- Where it sits: in the middle of a plastic disc that turns on wet glass, 100,000 a year.
- What it does: passes torque from a steel shaft into the plastic, without play, 2.1 N m both ways.
- Heights are from the glass.
- Shaft: 6 mm square from z = 8 to 14.5 mm, its corners cut to 8 mm diameter, with a shoulder at z = 14.5. An M3 screw from below clamps the hub to that shoulder through a washer 9 mm across and 0.8 mm thick.
- Disc: its web lies between z = 10.7 and 12.5, round a plastic boss 23 mm across from z = 7.6 to 14.3.
- Room below: the screw's head and the washer take 3.2 mm, and cloth begins at z = 3.

The square is small for the torque and would soon wear loose in plastic, and the place is wet. That calls for stainless steel. A square bore in 100,000 pieces suits pressing and sintering: a core rod forms it, and punches form flange and boss as plain levels.

The bore is 6.05 mm across the flats, with its corners at 8.15 mm. The body is 11.5 mm across, which leaves 1.7 mm of wall at the corners.

On the 6 mm square that bore is 0.05 mm loose, so that the hub slides on. Dry, it would rock about half a degree each way. Friction wouldn't stop it: with 1,500 N from the screw and a coefficient of 0.15, the shoulder holds 0.8 N m at a radius of 3.6 mm and the screw's head 0.5 N m at 2.2 mm, 1.3 N m against 2.1. So a medium-strength retaining compound fills the gap, of a grade that fills 0.05 mm and still lets the hub be drawn off. The 0.8 N m that friction leaves shears it at 2 MPa on the square's flats, 138 mm² at 3 mm from the axis; such grades hold 6 MPa or more on steel.

The compound cures slowly on stainless steel, so an activator goes on the square first. The compound itself goes into the bore: there the shaft pushes any excess toward the screw, away from the bearing above. The screw is tightened while it is wet. To take the disc off later, a puller presses on the shaft's end, which spares the bearings.

It runs from z = 7.4 to 14.5. The lower face stands 0.6 mm beyond the shaft's end, so the washer clamps the hub to the shoulder, steel on steel, and never squeezes plastic.

A 3 mm flange grips the disc. Its six rounded lobes reach radius 9.6, inside the plastic boss, and keep the disc from turning or pulling off.

The model, in CadQuery:

```python
"""Disc hub. The screw clamps it to the shaft's shoulder, steel on steel."""

import cadquery as cq

HUB_D = 11.5
HUB_BOTTOM = 7.4
HUB_FLANGE, HUB_FLANGE_Z, HUB_LOBES, LOBE_R, LOBE_WIDE = 15, (9.5, 12.5), 6, 9.6, 3.6
BEARING_BORE = 8
SQUARE = 6
SQUARE_TO = 14.5


def hub_bore():
    height = SQUARE_TO - HUB_BOTTOM
    plane = cq.Workplane("XY", origin=(0, 0, HUB_BOTTOM))
    square = plane.rect(SQUARE + 0.05, SQUARE + 0.05).extrude(height)
    return plane.circle((BEARING_BORE + 0.15) / 2).extrude(height).intersect(square)  # retaining compound fills the gap round the shaft's square


def hub_flange():
    bottom, top = HUB_FLANGE_Z
    plane = cq.Workplane("XY", origin=(0, 0, bottom))
    flange = plane.circle(HUB_FLANGE / 2).extrude(top - bottom)
    lobe = (
        plane.box(LOBE_R, LOBE_WIDE, top - bottom, centered=(False, True, False))
        .edges("|Z")
        .fillet(1)
    )
    for i in range(HUB_LOBES):
        flange = flange.union(lobe.rotate((0, 0, 0), (0, 0, 1), i * 360 / HUB_LOBES))
    return flange


hub = (
    cq.Workplane("XY", origin=(0, 0, HUB_BOTTOM))
    .circle(HUB_D / 2)
    .extrude(SQUARE_TO - HUB_BOTTOM)
    .union(hub_flange())
    .cut(hub_bore())
)

result = hub
```
